On top of a servo motor, a 7 mm power cable has to turn down into the housing. Design the block that carries its gland and covers the opening.

Datum: gland axis, with the motor's flat top as z = 0, x toward the shaft end. The gland has an M12 × 1 thread, 3.5 mm long, and stands 10.5 mm above its seat. Rigid parts may reach z 25. The opening is a slot at x −5.5, 12 mm across the motor and 3.5 mm along it. Six cores of up to 1.3 mm pass from gland to slot. Housing seams cross below at x −2.5 and −8.5.

A rubber gasket, x −13.4 to 6.4 and 21.8 mm wide, lies on the top. Its bead is 1.95 mm high and wants pressing to 1.5 mm. M2.5 threads, 5.2 mm deep, are at x −5.5, y ±8.6. The flat is 45 mm wide. 200 V cores, IP55, 20,000 a year.

The block must bridge 5.5 mm between gland and slot, and press the gasket evenly over two seams. It is 22 × 24 mm and 6 mm high, moulded in PBT-GF30 V0, which is stiff and flame-retardant next to 200 V cores.

A recess 1.5 mm deep holds the gasket inside a 0.9 mm lip. The lip lands on the housing, so the bead is pressed to 1.5 mm however hard the screws are driven. Above it a room up to z 3.8 lets the cores bend across.

The roof is 2.2 mm thick, only two turns of an M12 × 1 thread. A pad of 3.4 mm on top makes it 5.6 mm, enough for the gland's 3.5 mm of thread and the tap's lead of up to 2 mm. The hole is moulded plain and tapped afterwards, so the mould needs no unscrewing core. With the gland the top lies at z 19.9, still below 25.

The lead counts because the tap cannot run through: the room ends at x 5, so a ledge closes the front of the hole at z 3.8. A pad of 1.4 mm would make the hole 3.6 mm deep, as long as the gland's thread, but the lead would leave 1.6 mm of full thread and could stop the gland 1.9 mm short of its seat, where it does not seal.

Two countersunk M2.5 screws go through solid columns beside the room and lie flush.

CAD program (OpenSCAD, mm):

```openscad
// Power outlet.

$fn = 96;
eps = 0.01;

M25_HOLE = 2.9;
LEAD_SLOT_AT = -45;
GLAND_AT = -39.5;
GLAND_THREAD = 12;
OUTLET_BACK = -14.5;
OUTLET_FRONT = 7.5;
OUTLET_W = 24;
OUTLET_H = 6;
PAD_W = 11.4;
PAD_H = 3.4;  // the pad's height leaves room for the tap's lead
OUTLET_WALL = 2.2;
OUTLET_SCREW = 8.6;
OUTLET_ROOM_H = 3.8;
GASKET_SEAT = 1.5;
GASKET_LIP = 0.9;
OUTLET_SCREWS = [for (s = [-1, 1]) [LEAD_SLOT_AT - GLAND_AT, s * OUTLET_SCREW]];

M25_SINK = 5.7;  // ISO 10642 head

CORNER_R = 1.5;
TAPER = 1.5;  // degrees
TOP_FILLET = 0.5;

module outlet_plan(inset) {
    r = max(CORNER_R - inset, 0.6);
    translate([OUTLET_BACK + inset + r, -OUTLET_W / 2 + inset + r])
        offset(r = r)
            square([OUTLET_FRONT - OUTLET_BACK - 2 * (inset + r), OUTLET_W - 2 * (inset + r)]);
}

module outlet_room() {
    difference() {
        outlet_plan(OUTLET_WALL + 0.3);
        for (p = OUTLET_SCREWS)
            translate([p.x, p.y * 1.15])
                hull()
                    for (s = [-1, 1])
                        translate([0, s * OUTLET_SCREW * 0.3 / 2])
                            circle(d = 5.4);
    }
}

// one drafted corner, its top edge rounded
module corner_post() {
    steps = 24;
    fillet_z = OUTLET_H - TOP_FILLET;
    fillet_x = CORNER_R - fillet_z * tan(TAPER) - TOP_FILLET / cos(TAPER);
    rotate_extrude()
        polygon(concat(
            [[0, 0], [CORNER_R, 0]],
            [for (i = [0:steps])
                let (a = TAPER + (90 - TAPER) * i / steps)
                [fillet_x + TOP_FILLET * cos(a), fillet_z + TOP_FILLET * sin(a)]],
            [[0, OUTLET_H]]
        ));
}

module outlet_body() {
    hull()
        for (x = [OUTLET_BACK + CORNER_R, OUTLET_FRONT - CORNER_R],
             y = [-OUTLET_W / 2 + CORNER_R, OUTLET_W / 2 - CORNER_R])
            translate([x, y, 0])
                corner_post();
}

module pad() {
    translate([0, 0, OUTLET_H - eps])
        linear_extrude(PAD_H + eps) {
            circle(OUTLET_FRONT - 0.7);
            translate([OUTLET_BACK + 0.7, -PAD_W / 2])
                square([-OUTLET_BACK - 0.7, PAD_W]);
        }
}

module screw_hole() {
    sink = (M25_SINK - M25_HOLE) / 2;
    translate([0, 0, -eps])
        cylinder(d = M25_HOLE, h = OUTLET_H + 2 * eps);
    translate([0, 0, OUTLET_H - sink])
        cylinder(r1 = M25_HOLE / 2, r2 = M25_SINK / 2 + eps, h = sink + eps);
}

hole = GLAND_THREAD;

top = OUTLET_H + PAD_H;

difference() {
    union() {
        outlet_body();
        pad();
    }

    translate([0, 0, -eps])
        linear_extrude(GASKET_SEAT + eps)
            outlet_plan(GASKET_LIP);

    translate([0, 0, GASKET_SEAT - eps])
        linear_extrude(OUTLET_ROOM_H - GASKET_SEAT + eps)
            outlet_room();

    // M12 x 1
    translate([0, 0, OUTLET_ROOM_H])
        cylinder(d = hole, h = top - OUTLET_ROOM_H + eps);

    // the thread's opening into the room
    translate([0, 0, OUTLET_ROOM_H - 1])
        linear_extrude(2)
            intersection() {
                circle(d = hole);
                outlet_room();
            }

    for (p = OUTLET_SCREWS)
        translate([p.x, p.y, 0])
            screw_hole();
}
```
